- Outer body of the M12 male connector on a limit switch, A-coded to IEC 61076-2-101.
- Datum: the shoulder that meets the switch's plastic neck, 13 mm across.
- Neck, inward: clear bore of 10.1 to 2.5 deep, then M10×0.75 to 7.6 deep. Epoxy locks and seals the shank in it, and potting behind the insert seals pins, insert and shell to the neck.
- Cable socket, outward: M12×1 coupling nut. The rim lies at +9.3. The socket needs a cup of 8.2, 9.5 deep to the face of the insert.
- Insert: insulating plastic that fills the shell behind that face and carries the standard's key, 1.3 wide, along the cup. It must not turn or slide.
- Four pins, 1 across on a 5 circle, run through the insert. Each takes 10 N either way and must stay insulated from the shell.
- Coolant and oil, IP67, −10 to +80 °C.
- 100,000 a year.

The coupling nut is tightened on this thread again and again, and the walls are thin, so the shell is metal. Free-cutting brass is turned from bar with both threads, then nickel plated against coolant.

The cup is bored 11 deep: 9.5 for the socket and 1.5 for a front flange on the insert. Behind it the throat narrows to 7.6. The insert is moulded through the throat, with a flange at each end, and bears on a step 0.3 wide. If all four pins are pushed at once, that is 40 / 7.45 mm² = 5.4 MPa. The throat also leaves (7.6 − 6) / 2 = 0.8 of plastic between pins and shell.

A keyway 1.3 wide, cut to a radius of 4.4, backs the key and stops the insert from turning. About 1 mm of brass remains under the M12 thread there.

The shank is 10 across and 7 long. Its thread starts 2 behind the shoulder, because the cup reaches 1.7 into the shank and would leave too little wall under a thread.

The part in build123d (millimetres):

```python
"""Connector shell."""

from build123d import *

SHELL_D, SHELL_L, CUP_D, CUP_DEPTH = 12, 9.3, 8.2, 9.5
SHANK_D = 10
SHANK_L = 7
THROAT_D = 7.6
INSERT_FRONT = 1.5
KEY_W, KEYWAY_R = 1.3, 4.4  # a keyway backs the key
FACE_AT = SHELL_L - CUP_DEPTH  # names that end in _AT count from the shell's shoulder


def steps(start, *lands):
    """Half section of a round piece: from the height start, each land is a diameter and the height where it ends."""
    points = [(0, start)]
    for d, end in lands:
        points += [(d / 2, points[-1][1]), (d / 2, end)]
    return points + [(0, points[-1][1])]


with BuildPart() as shell:  # origin on the shoulder that meets the neck, +Z outward
    with BuildSketch(Plane.XZ):
        Polygon(*steps(-SHANK_L, (SHANK_D, 0), (SHELL_D, SHELL_L)))
    revolve(axis=Axis.Z)
    chamfer(shell.edges().sort_by(Axis.Z)[-1], 0.7)
    chamfer(shell.edges().sort_by(Axis.Z)[0], 0.5)
    with Locations((0, 0, SHELL_L)):
        CounterBoreHole(THROAT_D / 2, CUP_D / 2, CUP_DEPTH + INSERT_FRONT)
    with Locations((0, 0, FACE_AT - INSERT_FRONT / 2)):
        Box(KEYWAY_R, KEY_W, CUP_DEPTH + INSERT_FRONT, align=(Align.MIN, Align.CENTER, Align.MIN), mode=Mode.SUBTRACT)

result = shell.part
```
